- Needed: 40 a year, two on each walking exoskeleton.
- Job: keep the wearer's hip off a metal post and the heads of its screws.
- The post's face is flat, 32 wide, from x = -10 to 22, and starts at y = 111 (hip axis as datum, x rearward, y up). It runs on upward past the pad.
- Four round screw heads, 10.5 in diameter and 3.3 high, stand on it at (-2, 121), (-2, 159), (10, 133) and (10, 147).
- Load: at worst the frame leans its whole weight, 260 N, sideways on one hip.
- Worn over clothes, indoors, with sweat and daily wiping.
- No more than 12 mm thick, or it takes too much of the hip width.

A soft block has to stand higher than the screw heads even when squeezed. Foam sheet of 8 mm starts 4.7 mm above them, so it may lose up to 59% of its thickness before a head is felt.

The pad is 44 × 66, which laps 6 mm over each side of the post and covers its edges. The laps have nothing behind them, so only the 32 × 62 on the post bears. Without the holes that is about 1,600 mm², and 260 N presses with 162 kPa. Whether the chosen foam stays above the heads at that pressure is to be tested.

Four holes of 11 clear the heads, so the foam lies flat on the post and can be glued over its whole face. The screws stay in reach without peeling it off. Corners of 8 mm keep clothing from lifting the edge. It is a flat outline with plain holes, cut straight from sheet.

The part in CadQuery (millimetres):

```python
"""Hip pad."""

import cadquery as cq

WAIST_Y = 140
WAIST_H = 60
POST_X = 6
POST_W = 32
BLOCK_SCREWS = [(x, WAIST_Y + way * y) for x, y in ((-2, 19), (10, 7)) for way in (1, -1)]
SIDE_PAD = (76, 66, 8)

w = POST_W + 12
h = WAIST_H + 6
t = SIDE_PAD[2]
corner = 8
holes = BLOCK_SCREWS
d = 11

slab = (
    cq.Workplane("XY")
    .center(POST_X, WAIST_Y)
    .rect(w, h)
    .extrude(t)
    .edges("|Z")
    .fillet(corner)
)
bores = cq.Workplane("XY").pushPoints(holes).circle(d / 2).extrude(t)

result = slab.cut(bores)
```
